This is the fixed foot of a robot arm, between a steel floor plate and the first rotary joint. Datum: the joint's axis at the sole; y points to the supply connector, z up.

- Joint flange at z = 200: 148 mm across, pilot 31.94 mm, hollow for the wires from the connector. Ten M6 x 16 screws with 1.6 mm washers, on a 76 mm circle from 18° in 36° steps, driven from below. 4 mm dowel at 0°.
- Floor plate: four M10 on a 226 mm circle at 45°, driven from outside. 8 mm dowels at 0° and 180°.
- Connector on a face at y = 145, centre z = 80: body 33 x 62 mm, 12 mm deep; four M4 at 32 x 83 mm.
- Downward M4 threads at (28, 122, 22) for earth and (−42, 78, 70) for a cable tie.
- 323 N m tilting or turning, the most that a joint's brake holds.
- Indoors, dusty; 400 a year.

The joint, the plate and a side connector call for a hollow bell with a box on it. At 400 a year I sand cast that in A356 over one core, parted at the sole, with 1.5° of draft.

The walls are about 4 mm. At the 148 mm neck, 323,000 / (π x 74² x 4) gives 4.7 N/mm², so strength doesn't set them. The connector's wall is 8 to 10 mm thick at its M4 threads.

The top is 9.5 mm thick and spot-faced to 7.5 mm under the washers, which leaves 6.9 mm of each M6 in the joint's flange. Four outside recesses, 26 mm wide, let the M10 screws come in from the side and down onto 10 mm pads.

One dowel has a round hole. The other has a slot of 8.04 x 10 mm that points at the first, so it only sets the angle and their distance needn't match. Sole, top and connector face are milled. The rest is painted, except for holes, threads, spot faces and the underside of the earth lug, where the cable's ring needs bare metal.

CAD program (FreeCAD, mm):

```python
"""Base."""

import math
import FreeCAD as App
import Part
from FreeCAD import Vector

SHOULDER_HEIGHT = 300  # mounting face to J2
PITCH = {3: 0.5, 4: 0.7, 5: 0.8, 6: 1, 8: 1.25, 10: 1.5, 12: 1.75}
CLEAR = {3: 3.4, 4: 4.5, 5: 5.5, 6: 6.6, 8: 9, 10: 11, 12: 14}
COUNTERBORE = {3: 6, 4: 8, 5: 10, 6: 11, 8: 14, 10: 20}
WASHER = {5: (10, 1), 6: (12, 1.6)}  # captive, under heads that bear on a casting
DOWEL_LENGTH = {3: 8, 4: 10, 8: 20}
SLIP = 0.04
EDGE = 0.5  # lead-in chamfer, and the break on edges that a hand meets

# The bolted face to the first joint: pilot, bolt circle and one dowel at 0 degrees
LINK_PILOT, LINK_PCD, LINK_M = 32, 76, 6
LINK_GRIP = 7.5  # metal under the screws' heads
LINK_PIN = 4
LINK_ANGLES = range(-162, 180, 36)

DRIVE_LENGTH = 42
OUT_T = 11  # output flange
WALL = 4
SPOT_FACE = 2
BASE_CAP_D = 148
SEAT = -47  # of the reducer

BASE_H = SHOULDER_HEIGHT + SEAT - DRIVE_LENGTH - OUT_T
BASE_D, BASE_WAIST, BASE_RIM, BASE_SOLE = 250, 193, 8, 7
BASE_PCD, BASE_M, BASE_PAD, RECESS_W = 226, 10, 10, 26
BASE_PIN = 8
BASE_SLOT = (BASE_PIN + 2, BASE_PIN + SLIP)  # long, wide: it points at the first dowel, so the second only clocks the base
CAST_DRAFT = 1.5
BOX_W, BOX_H, BOX_END, BOX_END_T = 78, 138, 145, 7
SOCKET_Z = 80
SOCKET_SCREWS, SOCKET_WINDOW = (32, 83), (35, 66)  # heavy-duty connector, size 10B
WINDOW_CORNER = 5.5
EARTH_AT = Vector(28, 122, 22)
TIE_MOUNT_AT = Vector(-42, 78, 70)
QUARTERS = ((1, 1), (-1, 1), (-1, -1), (1, -1))
ORIGIN = Vector(0, 0, 0)
UP = Vector(0, 0, 1)
DOWN = Vector(0, 0, -1)


def slope(degrees):
    return math.tan(math.radians(degrees))


def polar(pcd, angles):
    return [Vector(pcd / 2 * math.cos(math.radians(a)), pcd / 2 * math.sin(math.radians(a)), 0) for a in angles]


def bolt_circle(pcd, count):
    return polar(pcd, [(k + 0.5) * 360 / count for k in range(count)])


def level(z):
    return Vector(0, 0, z)


def flared(foot, waist, neck, *corners):
    """Turns an outline about Z: an arc through three points (radius, height), closed by way of the corners."""
    foot, waist, neck, *corners = [Vector(r, 0, z) for r, z in (foot, waist, neck, *corners)]
    flare = Part.Arc(foot, waist, neck).toShape()
    rest = Part.makePolygon([neck, *corners, foot])
    return Part.Face(Part.Wire([flare, *rest.Edges])).revolve(ORIGIN, UP, 360)


def slot(a, b, radius):
    """A level outline around the centres a and b."""
    along = (b - a).normalize() * radius
    across = Vector(-along.y, along.x, 0)
    return Part.Wire([Part.LineSegment(a - across, b - across).toShape(),
                      Part.Arc(b - across, b + along, b + across).toShape(),
                      Part.LineSegment(b + across, a + across).toShape(),
                      Part.Arc(a + across, a - along, a - across).toShape()])


def drafted_slot(a, b, radius, high):
    """A slot that widens upwards by the casting's draft."""
    rise = level(high)
    return Part.makeLoft([slot(a, b, radius), slot(a + rise, b + rise, radius + high * slope(CAST_DRAFT))], True, True)


def drill(kind, d, face, way, spots, depth, blind=False):
    """Like holes that go into a face: "drill", "tap", "ream", or "sink" with a flat bottom."""
    holes = [Part.makeCylinder(d / 2, depth, face + spot, way) for spot in spots]
    if blind and kind in ("tap", "ream"):
        core, run_on = (d - PITCH[d], 1.5 * PITCH[d]) if kind == "tap" else (d - 0.1, 0.6)
        holes += [Part.makeCylinder(core / 2, depth + run_on, face + spot, way) for spot in spots]
    return holes


def dowel_depth(d):
    return DOWEL_LENGTH[d] / 2 + 0.3


def dowel_holes(d, face, way, spots):
    """Blind on both sides of a joint, so that the dowel is shut in."""
    return drill("ream", d, face, way, spots, dowel_depth(d), True)


BASE_BOLTS, BASE_PINS = bolt_circle(BASE_PCD, 4), polar(BASE_PCD, (0, 180))
SOCKET_FACE = Vector(0, BOX_END, SOCKET_Z)
SOCKET_SPOTS = [Vector(i * SOCKET_SCREWS[0] / 2, 0, j * SOCKET_SCREWS[1] / 2) for i, j in QUARTERS]


def base_holes():
    """By the side that they are cut from."""
    top_t = LINK_GRIP + SPOT_FACE
    bolts = polar(LINK_PCD, LINK_ANGLES)
    return [
        # sole
        drill("drill", CLEAR[BASE_M], level(0), UP, BASE_BOLTS, BASE_PAD + SPOT_FACE),
        dowel_holes(BASE_PIN, level(0), UP, BASE_PINS[:1]),
        drill("tap", 4, level(0), UP, [EARTH_AT, TIE_MOUNT_AT], 10, True),
        drill("sink", WASHER[LINK_M][0] + 1, level(BASE_H - top_t), UP, bolts, SPOT_FACE, True),
        # top
        drill("drill", CLEAR[LINK_M], level(BASE_H), DOWN, bolts, top_t),
        dowel_holes(LINK_PIN, level(BASE_H), DOWN, polar(LINK_PCD, [0])),
        drill("sink", COUNTERBORE[BASE_M], level(BASE_PAD + SPOT_FACE), DOWN, BASE_BOLTS, SPOT_FACE, True),
        # socket
        drill("tap", 4, SOCKET_FACE, Vector(0, -1, 0), SOCKET_SPOTS, BOX_END_T + BOX_H * slope(CAST_DRAFT)),
    ]


def drafted_box(width, end, z0, z1, radius, end_draft):
    """The connector box, or the room in it: from the base's axis out to y = end at z0."""
    outlines = []
    for z in (z0, z1):
        x, y = width / 2 - z * slope(CAST_DRAFT), end - (z - z0) * slope(end_draft)
        outlines.append(Part.makePolygon([Vector(-x, 0, z), Vector(x, 0, z), Vector(x, y, z), Vector(-x, y, z), Vector(-x, 0, z)]))
    box = Part.makeLoft(outlines, True, True)
    return box.makeFillet(radius, [e for e in box.Edges if e.BoundBox.ZMin > z1 - 0.1 and e.Length > width])


def base_room():
    """What the core takes from the bell and its box."""
    foot, neck, lean = BASE_D / 2, BASE_CAP_D / 2, slope(CAST_DRAFT)
    ceiling = BASE_H - LINK_GRIP - SPOT_FACE
    room = flared((foot - BASE_SOLE - 0.5, 2 * BASE_RIM), (BASE_WAIST / 2 - WALL - 0.2, BASE_H / 2), (neck - WALL + 1.2, ceiling),
                  (0, ceiling), (0, -1), (foot - BASE_SOLE + 1 / 32, -1))
    room = room.makeFillet(4, [e for e in room.Edges if e.BoundBox.ZMin > ceiling - 0.1])
    room = room.fuse(drafted_box(BOX_W - 2 * WALL, BOX_END - BOX_END_T + lean, -1, BOX_H - WALL, 3, CAST_DRAFT)).removeSplitter()
    for spots, radius, high in ((BASE_BOLTS, RECESS_W / 2 + WALL, BOX_H), (BASE_PINS, BASE_PIN, 22)):  # walls of the recesses, bosses of the dowels
        room = room.cut([Part.makeCone(radius, radius + high * lean, high, spot + level(-5)) for spot in spots])
    # lug for the earth screw
    room = room.cut(drafted_slot(EARTH_AT, EARTH_AT + Vector(12, 0, 0), 6, 14))
    # lug for the tie mount
    outer = Vector(TIE_MOUNT_AT.x * 1.3, TIE_MOUNT_AT.y * 1.3, TIE_MOUNT_AT.z)
    return room.cut(drafted_slot(TIE_MOUNT_AT, outer, 4.5, 14))


def base_skin():
    """The flared bell with its box."""
    foot, neck, lean = BASE_D / 2, BASE_CAP_D / 2, slope(CAST_DRAFT)
    inner = Vector(BASE_PCD / 2, 0, BASE_PAD + SPOT_FACE)
    recess = drafted_slot(inner, inner + Vector(RECESS_W, 0, 0), RECESS_W / 2, BOX_H)
    skin = flared((foot - BASE_RIM * lean, BASE_RIM), (BASE_WAIST / 2, BASE_H / 2), (neck, BASE_H),
                  (0, BASE_H), (0, 0), (foot, 0))
    skin = skin.fuse(drafted_box(BOX_W, BOX_END, 0, BOX_H, 4, 0)).removeSplitter()
    return skin.cut([recess.rotated(ORIGIN, UP, angle) for angle in (45, 135, 225, 315)])


def pilot_bore(d, depth, z):
    """A bore below z, with its lead-in."""
    bore = Part.makeCylinder(d / 2, depth - EDGE, level(z - depth))
    return bore.fuse(Part.makeCone(d / 2, d / 2 + EDGE, EDGE, level(z - EDGE)))


def milled_edges(skin):
    """Around the base's sole, top and socket face."""
    return [e for e in skin.Edges
            if e.BoundBox.ZMax < 0.1 or e.BoundBox.ZMin > BASE_H - 0.1 or e.BoundBox.YMin > BOX_END - 0.1]


base = base_skin()
base = base.makeChamfer(EDGE, milled_edges(base))
base = base.cut(base_room())

half = Vector((BASE_SLOT[0] - BASE_SLOT[1]) / 2, 0, 0)
pin_slot = Part.Face(slot(BASE_PINS[1] - half, BASE_PINS[1] + half, BASE_SLOT[1] / 2))
base = base.cut(pin_slot.extrude(level(dowel_depth(BASE_PIN))))

base = base.cut(pilot_bore(LINK_PILOT, 12, BASE_H))

window_t = BOX_END_T + WALL
window = Part.makeBox(SOCKET_WINDOW[0], window_t, SOCKET_WINDOW[1],
                      SOCKET_FACE - Vector(SOCKET_WINDOW[0] / 2, window_t, SOCKET_WINDOW[1] / 2))
window = window.makeFillet(WINDOW_CORNER, [e for e in window.Edges if abs(e.Length - window_t) < 0.01])
base = base.cut(window)

for holes in base_holes():
    base = base.cut(holes)

result = base.removeSplitter()
Part.show(result)
```
